Port half of the housing round an aircraft's motor controllers. From the housing's middle: x forward, y port, z up.

- Frame inside: 120 × 42, 22.2 wide, threaded M3 in its port face at x/z 31/−18, −35/−18, 41/18. It runs at about 80 °C.
- Motor flanges, 46 across, at x ±60 to ±64, each with an O-ring of 2 mm cord at ±62.3.
- Spinning bells, 58 across, start at ±67.
- A heat sink must show through the side: 74 × 29, corners 7. Its flange, 1.5 thick and 31.8 high, lies on the frame and must be held down.
- A beacon 13 wide stands on the top seam, x −42 to 63. Its flange, 17 wide, lies under the seam, and only the housing holds it down.
- The pylon below is 24 to 26 wide. Its outline runs from x −98 to 38 at z −21, where it ends under the frame, and from −89 to −8 at z −62. It is cut away round the rear bell, and takes a 2.2 mm screw at −48/−39.

Rain must stay out. 200 a year.

A half-tube that flows into a skirt, with pockets on its inside, would need a costly mould for 200 a year. Sintered PA12 makes it without one and stands the frame's heat.

The tube is 52 mm across with a 1.4 mm wall, so 1.6 mm remains over each motor flange. That squeezes the 2 mm O-ring by 20%, and an inward lip on each side keeps the ring in place. The tube ends at x ±64.5, 2.5 mm short of the bells.

The window is 0.15 mm larger than the heat sink all round. Its thick frame steps over the sink's flange, so the same three M3 screws that hold the cover clamp the sink. Their pads end 0.3 mm short of the frame inside, and the heads are partly sunk.

The step is 1.5 mm deep, just the flange's thickness. Pads that reached the frame would stop there before anything pressed on the sink, and a sintering error of 0.2 mm would leave it loose. With the 0.3 mm, the cover bears on the sink first.

The heads' seats lie up to 3 mm inside the tube's inner face, which alone would let rain in beside each head. A collar 8 mm across, with a wall of 0.9 mm, joins each seat to the tube and closes that way.

Sintering takes a wall of about 0.8 mm. A closed recess for the head at 31/−18 would leave only 0.3 mm to the window, and a closed hole for each lower screw 0.2 mm to the room for the sink's flange. So the recess is open to the window by a slot 5 mm wide, and each of the two holes to that room by one of 3 mm. Under the open recess, 3.9 mm of the window's frame still lies over the flange.

The skirt laps the pylon with 0.2 mm of play and is cut away round the rear bell. A notch in the top edge clears the beacon, and its rim laps the beacon's flange by 1.8 mm. The seams have no gasket, so their tightness in rain is to be tested.

The part in CadQuery (millimetres):

```python
"""Port nacelle cover."""

import math
import cadquery as cq

PYLON = [(24, 16, -1160, -1028, (2.2, 3.4), -1100), (57, 15.5, -1161, -1047, (2.2, 3.2), -1103), (70, 15, -1161, -1064, (2.2, 3), -1108),
         (89, 14, -1162, -1077, (2.1, 2.5), -1113), (116, 13, -1165, -1087, (2, 2), -1117), (148, 12, -1170, -1099, (2, 1.8), -1125),
         (186, 12, -1175, -1104, (2, 1.8), -1130), (217, 12, -1180, -1099, (2, 1.8), -1129), (234, 12.5, -1184, -1083, (2.1, 2), -1124),
         (250, 13, -1188, -1062, (2.3, 2.3), -1118), (264, 13, -1190, -1046, (2.3, 2.3), -1114)]
PYLON_SEAM = [(-1040, 268), (-1144, 216), (-1200, 216)]  # lower edge of the nacelle's covers
SKIRT_SCREW, SKIRT_SEAT = (-1139, 240), 13.4
NACELLE, NACELLE_R, NACELLE_L, COVER_WALL = (-1091, 0, 279), 26, 129, 1.4
CORE_W = 22.2
CORE_H = 42
COVER_SCREWS = [(31, -18), (-35, -18), (41, 18)]
COVER_SEAT = 16.5
PAD_GAP = 0.3  # the screws' pads end so far short of the frame, so that the cover bears on the heat sink first
COVER_HOLE = 3.4
SINK_L = 74
SINK_H = 29
SINK_R = 7
SINK_FLANGE_T, SINK_FLANGE_H = 1.5, 31.8  # the cover clamps it to the frame
BEACON, BEACON_W = [(-42, 21), (-42, 49, 2), (22, 49, 40), (63, 27), (63, 21)], 13
SEAL_GROOVE = (61, 63.6)
SEAL_LIP = 0.9
FLANGE_D = 46
BELL_D = 58

UPRIGHT = cq.Plane(origin=(0, 0, 0), xDir=(0, 0, 1), normal=(1, 0, 0))
CORE_BOTTOM, COVER_BORE = NACELLE[2] - CORE_H / 2, 2 * (NACELLE_R - COVER_WALL)


def side(points, y0, y1):
    return cq.Workplane("XZ", origin=(0, y0, 0)).polyline(points).close().extrude(y0 - y1)


def block(x0, x1, y0, y1, z0, z1):
    return cq.Workplane("XY", origin=(x0, y0, z0)).box(x1 - x0, y1 - y0, z1 - z0, centered=False)


def along_x(x0, x1, d):
    return cq.Workplane(UPRIGHT).workplane(offset=x0).circle(d / 2).extrude(x1 - x0)


def along_y(points, y0, y1, d):
    return cq.Workplane("XZ", origin=(0, y0, 0)).pushPoints(points).circle(d / 2).extrude(y0 - y1)


def section(x, y0, y1, z0, z1, fullness, mid):
    """The outline across x: y0 to y1 wide at height mid, z0 to z1 high. Fullness above and below: 2 is an ellipse, 6 nearly square."""
    y, half, edges = (y0 + y1) / 2, (y1 - y0) / 2, []
    for high, power in zip((z1 - mid, z0 - mid), fullness):
        turns = [k * math.pi / 400 for k in range(401)]
        rise = [abs(math.sin(t)) ** (2 / power) if 0 < k < 400 else 0 for k, t in enumerate(turns)]
        fine = [cq.Vector(x, y + half * math.copysign(abs(math.cos(t)) ** (2 / power), math.cos(t)), mid + high * r) for t, r in zip(turns, rise)]
        run = [0]
        for a, b in zip(fine, fine[1:]):
            run.append(run[-1] + (b - a).Length)
        points = [fine[0]]
        for k in range(1, 12):
            s = run[-1] * k / 12
            i = sum(r <= s for r in run) - 1
            points.append(fine[i] + (fine[i + 1] - fine[i]) * ((s - run[i]) / (run[i + 1] - run[i])))
        points.append(fine[-1])
        ways = [cq.Vector(0, 0, way * high).normalized() * (run[-1] / 12) for way in (1, -1)]
        edges.append(cq.Edge.makeSpline(points, tangents=ways, parameters=list(range(13)), scale=False))
    return cq.Wire.assembleEdges(edges)


def even(rows, count):
    """Rows at even steps, on curves that pass through the given ones and never overshoot them."""
    steps = [math.hypot(b[0] - a[0], max(abs(v - u) for u, v in zip(a[1:4], b[1:4]))) for a, b in zip(rows, rows[1:])]
    rates = [[(v - u) / h for u, v in zip(a, b)] for a, b, h in zip(rows, rows[1:], steps)]
    slopes = [rates[0], *([2 * p * q / (p + q) if p * q > 0 else 0 for p, q in zip(a, b)] for a, b in zip(rates, rates[1:])), rates[-1]]
    out = []
    for i in range(count):
        s, k = i * sum(steps) / (count - 1), 0
        while k < len(steps) - 1 and s > steps[k]:
            s, k = s - steps[k], k + 1
        t, h = s / steps[k], steps[k]
        out.append([(1 + 2 * t) * (1 - t) ** 2 * a + t * (1 - t) ** 2 * h * p + t * t * (3 - 2 * t) * b + t * t * (t - 1) * h * q
                    for a, b, p, q in zip(rows[k], rows[k + 1], slopes[k], slopes[k + 1])])
    return out


def body(rows, wall, count, at):
    """A smooth solid along x through rows (x, half width, z0, z1, fullness, widest line); with wall, the room inside it."""
    rows = [(*r[:4], *r[4], r[5]) for r in rows]
    near = [(rows[max(k - 1, 0)], rows[min(k + 1, len(rows) - 1)]) for k in range(len(rows))]
    rows = [(r[0], *(r[i] + way * wall * math.hypot(1, (b[i] - a[i]) / (b[0] - a[0])) for i, way in ((1, -1), (2, 1), (3, -1))), *r[4:]) for r, (a, b) in zip(rows, near)]
    wires = [section(x, -half, half, z0, z1, (above, below), mid).moved(cq.Location(at)) for x, half, z0, z1, above, below, mid in even(rows, count)]
    return cq.Workplane(obj=cq.Solid.makeLoft(wires))


def pylon_skin(wall=0.0):
    return body(PYLON, wall, 22, UPRIGHT)


def sink_face(grow=0):
    """The heat sink's outline over its flange."""
    return (
        cq.Workplane("XZ", origin=(0, CORE_W / 2, 0))
        .rect(SINK_L + 2 * grow, SINK_H + 2 * grow)
        .extrude(CORE_W / 2 - 30)
        .edges("|Y")
        .fillet(SINK_R + grow)
    )


def make_port_nacelle_cover():
    """About the nacelle's middle; its skirt laps the top of the pylon."""
    half, wall, lip, (near, far) = NACELLE_L / 2, COVER_BORE / 2, FLANGE_D / 2 + 0.4, SEAL_GROOVE
    home = (-NACELLE[0], -NACELLE[1], -NACELLE[2])
    skirt_screw = [(SKIRT_SCREW[0] - NACELLE[0], SKIRT_SCREW[1] - NACELLE[2])]
    bore = [(near - SEAL_LIP, wall), (near - SEAL_LIP, lip), (near, lip), (near, wall), (far, wall), (far, lip), (half + 1, lip)]
    room = (
        cq.Workplane("XZ")
        .polyline([(-half - 1, 0), *((-x, r) for x, r in bore[::-1]), *bore, (half + 1, 0)])
        .close()
        .revolve(360, (0, 0, 0), (1, 0, 0))
    )
    part = (
        pylon_skin(-COVER_WALL)
        .intersect(side([*PYLON_SEAM, (-1200, CORE_BOTTOM + 2), (-1040, CORE_BOTTOM + 12)], -30, 30))
        .translate(home)
        .cut(along_x(-120, -half + 0.2, BELL_D + 3))
        .union(along_x(-half, half, 2 * NACELLE_R))
        .intersect(block(-120, 80, 0.1, 40, -80, 40))
        .cut(pylon_skin(-0.2).translate(home))
        .cut(room)
    )

    inside = along_x(-half, half, 2 * NACELLE_R - 0.6)
    part = (
        part
        .union(block(-SINK_L / 2 - 1.6, SINK_L / 2 + 1.6, CORE_W / 2 + SINK_FLANGE_T, 30, -SINK_FLANGE_H / 2, SINK_FLANGE_H / 2).intersect(inside))
        .union(along_y(COVER_SCREWS, CORE_W / 2 + PAD_GAP, COVER_SEAT, 7).intersect(block(-half, half, 0, 30, 0.2 - CORE_H / 2, 30)))
        .union(along_y(COVER_SCREWS, COVER_SEAT - 1, 30, 8).intersect(inside))  # collars part the heads' recesses from the inside
        .cut(sink_face(0.15))
        .cut(block(-SINK_L / 2 - 0.15, SINK_L / 2 + 0.15, 5, CORE_W / 2 + SINK_FLANGE_T, -SINK_FLANGE_H / 2 - 0.2, SINK_FLANGE_H / 2 + 0.2))
        .cut(along_y(skirt_screw, 5, 30, 2.4))
        .cut(along_y(skirt_screw, SKIRT_SEAT, 30, 4.6))
        .cut(along_y(COVER_SCREWS, 5, 30, COVER_HOLE))
        .cut(along_y(COVER_SCREWS, COVER_SEAT, 30, 6.2))
    )

    # Where a web would be too thin to sinter, the lower holes are open to the flange's room, and the first recess to the window
    for x, z in COVER_SCREWS[:2]:
        part = part.cut(block(x - 1.5, x + 1.5, 5, CORE_W / 2 + SINK_FLANGE_T, z, -SINK_FLANGE_H / 2))
    x, z = COVER_SCREWS[0]
    part = part.cut(block(x - 2.5, x + 2.5, COVER_SEAT, 30, z, z + 5))
    return part.cut(block(BEACON[0][0] - 0.2, BEACON[-1][0] + 0.2, 0, BEACON_W / 2 + 0.2, 20, 30))


result = make_port_nacelle_cover()
```
